Lay out the carrier board for a hub motor's sensors, 20,000 a year. Datum: the motor's axis and the middle sensor's direction, with angles anticlockwise as seen from the side away from the winding.

Three posts with M2.5 threads bear the board at radius 31 and -50°, -10° and 50°. Coil ends lie 0.8 mm below the posts' faces. Three magnetic switches hang down into the core at radius 52.6 and -40°, 0° and 40°, each on three leads in a tangential row, 1.27 mm apart. A thermistor on two leads, 2 mm apart along the radius, hangs between coils at radius 47 and 13.3°.

A nine-way and a four-way connector, 3.4 mm high, take cables of 4 and 2.4 mm, whose pull must not reach the contacts. A turning cover leaves room between radius 25.5 and 56, up to 7 mm above the posts. The wheel shakes over door sills.

The sensors span 80°, and the two connectors fit best beyond them, at -50° and 50°. So the board is an arc of 128° and not a full ring, which saves laminate. It runs from radius 35 to 55 and stays 1 mm clear of the turning cover. Three rounded ears reach in to the posts, with 2.7 mm holes for the M2.5 screws.

FR4 of 1.6 mm is stiff enough between the screws when the wheel shakes, and with a 3.4 mm connector it stands 5 mm high. The thick cable stands highest: with the board below it and a 0.6 mm cord over it, it takes 6.2 mm of the 7 mm allowed. The sensors' leads pass through rows of 0.75 mm holes and the thermistor's through 0.7 mm holes, so these holes set where the parts hang.

Next to each connector are two 1.2 mm holes, 4.6 mm apart for the thick cable and 3 mm for the thin one. A cord through them ties the cable down and takes its pull. The board is etched, drilled and routed.

The model, in CadQuery:

```python
"""Hall board."""

from math import cos, hypot, radians, sin
import cadquery as cq

TEETH = 27
SLOT_PITCH = 360 / TEETH
GROUP_PITCH = 3 * SLOT_PITCH
POST_R = 31
POSTS_AT = (-50, -10, 50)
HALL_T = 1.6
HALL_INNER, HALL_OUTER, HALL_ARC, HALL_EAR_D, HALL_HOLE_D = 35, 55, 64, 8, 2.7
SENSOR_R = 52.6
SENSOR_LEAD_PITCH = 1.27
SENSOR_HOLE_D = 0.75
NTC_R = 47
NTC_LEAD_PITCH = 2
NTC_HOLE_D = 0.7
SOCKET_R = 44.6
SOCKET_AT = 50
SOCKET_DEPTH = 4.2
LACING_D, LACING_HOLE_D, LACING_OUT = 0.6, 1.2, 5.5
SIGNAL_D = 4
ENCODER_CABLE_D = 2.4


def polar(r, angle, across=0):
    """The point at radius r on the ray at angle, moved across the ray."""
    c, s = cos(radians(angle)), sin(radians(angle))
    return r * c - across * s, r * s + across * c


def hall_blank():
    blank = (
        cq.Workplane("XY")
        .moveTo(*polar(HALL_INNER, -HALL_ARC))
        .lineTo(*polar(HALL_OUTER, -HALL_ARC))
        .threePointArc((HALL_OUTER, 0), polar(HALL_OUTER, HALL_ARC))
        .lineTo(*polar(HALL_INNER, HALL_ARC))
        .threePointArc((HALL_INNER, 0), polar(HALL_INNER, -HALL_ARC))
        .close()
        .extrude(HALL_T)
    )
    ear = (
        cq.Workplane("XY")
        .center(POST_R + HALL_EAR_D / 2, 0)
        .slot2D(2 * HALL_EAR_D, HALL_EAR_D)
        .extrude(HALL_T)
    )
    for at in POSTS_AT:
        blank = blank.union(ear.rotate((0, 0, 0), (0, 0, 1), at))
    return (
        blank.edges("|Z")
        .filter(lambda e: hypot(e.Center().x, e.Center().y) > HALL_INNER - 0.1)
        .fillet(1)
    )


SENSOR_HOLES = [polar(SENSOR_R, k * GROUP_PITCH, lead * SENSOR_LEAD_PITCH)
                for k in (-1, 0, 1) for lead in (-1, 0, 1)]
NTC_HOLES = [polar(NTC_R + lead * NTC_LEAD_PITCH / 2, SLOT_PITCH) for lead in (-1, 1)]
LACING_HOLES = [polar(SOCKET_R + end * (cable_d + LACING_D) / 2, side * SOCKET_AT,
                      side * (SOCKET_DEPTH / 2 + LACING_OUT))
                for side, cable_d in ((-1, SIGNAL_D), (1, ENCODER_CABLE_D)) for end in (-1, 1)]

board = (
    hall_blank()
    .faces(">Z").workplane(origin=(0, 0, 0))
    .pushPoints([polar(POST_R, at) for at in POSTS_AT]).hole(HALL_HOLE_D)
    .pushPoints(SENSOR_HOLES).hole(SENSOR_HOLE_D)
    .pushPoints(NTC_HOLES).hole(NTC_HOLE_D)
    .pushPoints(LACING_HOLES).hole(LACING_HOLE_D)
)

result = board
```
